- Closes the lower rear of an indoor robot, round the batteries; it takes knocks from furniture.
- Datum: x forward from the wheel axle, y from the middle, z from the floor; mm.
- Side panels: outer faces y ±190, 1.5 thick, ending at x -131; M3 screws at x -123.5, z 71.5 and 131.
- Rear cover: 1.5 thick, lower edge at x -275, z 157 between y ±100, then through (-262, ±126, 170) to (-131, ±190, 157). Its middle leans forward 45 degrees; M3 screws at y ±82, 9 up it.
- Floor plate: top at z 62.5, rear edge x -271 between y ±92; M3 screws from below at x -264, y ±45, ±75. The castor's nuts stand 1.5 high on it at x -261, y ±22.
- With a side panel off, a 178 wheel centred at x -16, z 89 must pass out sideways.
- 150 a year.

The neighbours set a faceted outline, so the skirt is one strip of 1.5 mm 5052, folded on a brake and powder coated. Seven walls run round the back: the rear face, two facets each side and a return behind each side panel. The bends are 27, 37 and 26 degrees. Separate corner pieces would need joints just where furniture hits.

The returns end at x -116. The wheel's rear edge comes to x -105 on its way out, so 11 mm remain.

A lap 182 mm wide leans in under the rear cover, and two 48 mm flanges stand on the floor plate, clear of the castor's nuts; all are 17 mm deep. They and the returns have ten holes for pressed-in nuts, so every screw goes in from outside or below. The skirt's four facets stop 0.4 mm below the plane of the cover's inner face. As the cover slopes, that leaves a gap of about 1.3 mm at the two short facets and 2.6 mm at the two long ones, which keeps the coated edges from rubbing. Small spare holes in the facets take users' accessories.

CAD program (CadQuery, mm):

```python
"""Rear skirt."""

import math
import cadquery as cq

SKIN = 1.5  # skirt, side panels and rear cover; a fold's inside radius is one thickness
PLATE = 2  # floor plate
SEAM = 0.4  # from the plane of the cover's inner face down to the facets' top edges
CLINCH = {3: (4.2, 6.3, 1.5)}  # self-clinching nut: hole, body, height
TAB_WIDTH = 18
FLANGE = 17  # depth of the lap and of the flanges on the floor plate
HALF_WIDTH = 190
SKIRT_LOW, SIDE_TOP, LID_Z = 62.5, 157, 241
SHOULDER_LEAN = 45
LID_REAR_X = -190
SIDE_REAR_X = -131
FLANK_X, FLANK_HALF = -262, 126
REAR_X, REAR_HALF = -275, 100  # rear face
RETURN_REAR_X = -116
RETURN_TOP = 153.5
SIDE_SCREWS = [(-123.5, 71.5), (-123.5, 131)]
SPARE_D = 2  # spare holes for accessories
SPARE_FLANK, SPARE_TAIL, SPARE_TAIL_D = [(-6, 133.5), (65, 135)], [(-65.5, 146), (-65.5, 129)], 4
BACK_SCREW = (-82, 9)  # on the back: y, distance up from its lower edge
REAR_FLANGE_Y = (-75, -45, 45, 75)
FLANGE_SCREW_IN = 11


def meet(a, b, c):
    """The point that three planes share."""
    (p, q, r), (i, j, k) = [s.zDir for s in (a, b, c)], [s.zDir.dot(s.origin) for s in (a, b, c)]
    return (q.cross(r) * i + r.cross(p) * j + p.cross(q) * k) * (1 / p.dot(q.cross(r)))


def left(corners):
    """A wall of the right side, mirrored."""
    return [cq.Vector(p.x, -p.y, p.z) for p in corners]


def pair(*walls):
    return [*walls, *map(left, walls)]


def offset(plane, distance):
    return cq.Plane(plane.origin + plane.zDir * distance, plane.xDir, plane.zDir)


def level(z):
    return cq.Plane((0, 0, z), (1, 0, 0), (0, 0, 1))


def across(x):
    return cq.Plane((x, 0, 0), (0, 1, 0), (1, 0, 0))


def upright(a, b):
    """The upright facet from a to b, anticlockwise seen from above; its origin is on the floor, midway."""
    a, b = cq.Vector(a), cq.Vector(b)
    return cq.Plane((a + b) * 0.5, b - a, (b - a).cross(cq.Vector(0, 0, 1)))


LOW = level(SKIRT_LOW)
TOP = level(LID_Z)
SIDE = cq.Plane((0, -HALF_WIDTH, 0), (1, 0, 0), (0, -1, 0))
LEAN = math.radians(SHOULDER_LEAN)
SHOULDER = cq.Plane((0, -HALF_WIDTH, SIDE_TOP), (1, 0, 0), (0, -math.cos(LEAN), math.sin(LEAN)))
BACK = cq.Plane((REAR_X, 0, SIDE_TOP), (0, -1, 0), (SIDE_TOP - LID_Z, 0, LID_REAR_X - REAR_X))
FLANK = upright((FLANK_X, -FLANK_HALF), (SIDE_REAR_X, -HALF_WIDTH))
TAIL = upright((REAR_X, -REAR_HALF), (FLANK_X, -FLANK_HALF))
LEFT_TAIL = upright((FLANK_X, FLANK_HALF), (REAR_X, REAR_HALF))
REAR = upright((REAR_X, REAR_HALF), (REAR_X, -REAR_HALF))
HIP_CORNERS = meet(SIDE, SHOULDER, FLANK), meet(TOP, SHOULDER, BACK), meet(FLANK, TAIL, BACK)
HIP_EDGE = HIP_CORNERS[1] - HIP_CORNERS[0]
HIP = cq.Plane(HIP_CORNERS[0], HIP_EDGE, HIP_EDGE.cross(HIP_CORNERS[2] - HIP_CORNERS[0]))
SIDE_IN, BACK_IN = offset(SIDE, -SKIN), offset(BACK, -SKIN)


def wall(plane, *bounds):
    """The corners of a flat wall in a plane, which the other planes bound in turn."""
    return [meet(plane, a, b) for a, b in zip(bounds, bounds[1:] + bounds[:1])]


def tab(parent, plane, near, width, depth=FLANGE, corner=3):
    """A tab in a plane, folded inward from the parent wall's plane, its middle next to a point."""
    along = parent.zDir.cross(plane.zDir).normalized()
    inward = along.cross(plane.zDir)
    root, w = meet(parent, plane, cq.Plane(near, plane.zDir, along)), width / 2
    return [root + along * u + inward * v for u, v in ((-w, 0), (w, 0), (w, depth - corner), (w - corner, depth), (corner - w, depth), (-w, depth - corner))]


def sides(corners):
    return list(zip(corners, corners[1:] + corners[:1]))


def normal(corners):
    return sum((a.cross(b) for a, b in sides(corners)), cq.Vector()).normalized()


def shared_edge(first, second):
    """The numbers of the edges along which two walls meet, or None."""
    for i, (a, b) in enumerate(sides(first)):
        way = (b - a).normalized()
        for j, (c, d) in enumerate(sides(second)):
            low, high = sorted((p - a).dot(way) for p in (c, d))
            if all((p - a).cross(way).Length < 1e-3 for p in (c, d)) and min(high, (b - a).Length) - max(low, 0) > 1:
                return i, j


def folded(*walls, t=SKIN):
    """One sheet, t thick behind the walls' faces. Each wall after the first is bent back from an earlier one that it meets."""
    walls = list(walls)
    radius = 2 * t
    setback, bends = {}, []
    for k in range(1, len(walls)):
        parent = next(p for p in range(k) if shared_edge(walls[p], walls[k]))
        i, j = shared_edge(walls[parent], walls[k])
        (a, b), (c, d) = sides(walls[parent])[i], sides(walls[k])[j]
        if (b - a).dot(d - c) > 0:
            walls[k] = walls[k][::-1]
            i, j = shared_edge(walls[parent], walls[k])
        angle = normal(walls[parent]).getAngle(normal(walls[k]))
        setback[parent, i] = setback[k, j] = radius * math.tan(angle / 2)
        bends.append((parent, i, k, j, math.degrees(angle)))

    flats = []
    for k, corners in enumerate(walls):
        n = normal(corners)
        face = cq.Plane(corners[0], corners[1] - corners[0], n)
        edges = [offset(cq.Plane(a, b - a, n.cross(b - a)), setback.get((k, i), 0)) for i, (a, b) in enumerate(sides(corners))]
        flats.append(wall(face, edges[-1], *edges[:-1]))
    solids = [cq.Solid.extrudeLinear(cq.Wire.makePolygon(corners, close=True), [], normal(corners) * -t) for corners in flats]

    for parent, i, k, j, angle in bends:
        (a, b), n = sides(flats[parent])[i], normal(flats[parent])
        way = (b - a).normalized()
        low, high = sorted((p - a).dot(way) for p in sides(flats[k])[j])
        low, high = max(low, 0), min(high, (b - a).Length)
        # the section stands on the bend's axis
        section = cq.Plane(a + way * low - n * radius, way, way.cross(n))
        bend = (
            cq.Workplane(section)
            .moveTo((high - low) / 2, radius - t / 2)
            .rect(high - low, t)
            .revolve(angle, (0, 0), (1, 0))
        )
        solids.append(bend.val())
    return cq.Workplane(obj=solids[0].fuse(*solids[1:], tol=1e-4).clean())


def drills(plane, points, diameter):
    """Cutters through the sheet that lies on a plane."""
    return cq.Workplane(plane).pushPoints(points).circle(diameter / 2).extrude(PLATE + 0.1, both=True)


rear = wall(REAR, LOW, TAIL, BACK_IN, LEFT_TAIL)
tail = wall(TAIL, LOW, FLANK, offset(BACK_IN, -SEAM), REAR)
flank = wall(FLANK, LOW, SIDE_IN, offset(HIP, -SKIN - SEAM), TAIL)
end = wall(SIDE_IN, LOW, across(RETURN_REAR_X), level(RETURN_TOP), FLANK)
top = tab(REAR, BACK_IN, REAR.origin, 2 * abs(BACK_SCREW[0]) + TAB_WIDTH)
flange = tab(REAR, LOW, cq.Vector(REAR_X, sum(REAR_FLANGE_Y[:2]) / 2, 0), REAR_FLANGE_Y[1] - REAR_FLANGE_Y[0] + TAB_WIDTH)

skirt = folded(rear, *pair(tail, flank, end), top, *pair(flange))
for holes in (
    drills(FLANK, SPARE_FLANK, SPARE_D),
    drills(FLANK, SPARE_TAIL, SPARE_TAIL_D),
    drills(SIDE_IN, SIDE_SCREWS, CLINCH[3][0]),
    drills(BACK_IN, [(-BACK_SCREW[0], BACK_SCREW[1])], CLINCH[3][0]),
):
    skirt = skirt.cut(holes).cut(holes.mirror("XZ"))
skirt = skirt.cut(drills(LOW, [(REAR_X + FLANGE_SCREW_IN, y) for y in REAR_FLANGE_Y], CLINCH[3][0]))

result = skirt
```
